The blower of a robot vacuum spins at up to 20,000 rpm and must not make the chassis hum. It hangs by three ears, and this part isolates each ear, above and below.

- Each ear is 2 mm thick and 12 mm wide, with a 6.4 mm hole.
- A plastic post passes through it, 5.8 mm across at its top and about 5.9 mm lower down.
- Below the ear, a cross of ribs 10 mm long carries the part. Above it, a washer 9 mm across closes on the post.
- The gap is 1.25 mm on each side of the ear.
- The blower weighs 165 g; the air is warm and dusty.
- 3,000,000 a year, at the lowest price.

No metal or hard plastic may join ear and chassis, and at three million a year the piece must be as simple as possible. So it is a flat ring, die cut from EPDM sheet, which stands warmth and ageing. One ring serves above and below.

It is 1.5 mm thick. In the 1.25 mm gap it is squeezed by 17%, enough to hold the blower without rattle, yet still soft. The washer stops on the post, so the squeeze doesn't depend on how hard the screw is driven.

The 6 mm hole slips over the post, even at its thicker foot. The outside is 12 mm, as wide as the ear, so the ring covers the whole end of the ear and spans the 10 mm ribs below.

One thing the flat ring doesn't do is centre the ear. The ear's 6.4 mm hole clears the post by less than 0.3 mm all round, so a blower screwed down off centre touches a post, and the chassis hums. So the screws are driven in a jig that holds the three holes within 0.15 mm of their posts' centres. Even at a 5.9 mm post that leaves 0.25 - 0.15 = 0.1 mm clear, and the squeezed rings then keep the blower there.

The rings cover the holes, so the jig holds each ear by its round end. It takes its place from the chassis, with tapered pins in the screw holes of the three tall posts round the blower, which are free until the top shell goes on. The 0.15 mm includes errors in the spacing of holes and posts, which no jig corrects, so both are measured on the first mouldings. The ring stays flat and die cut.

The model, in CadQuery:

```python
"""Blower mount."""

import cadquery as cq


def make_ring(outer, inner, thick):
    return cq.Workplane("XY").circle(outer / 2).circle(inner / 2).extrude(thick)


BLOWER_MOUNT = (12, 6, 1.5)  # it doesn't centre the ear: a jig does, while the screws are driven

result = make_ring(*BLOWER_MOUNT)
```
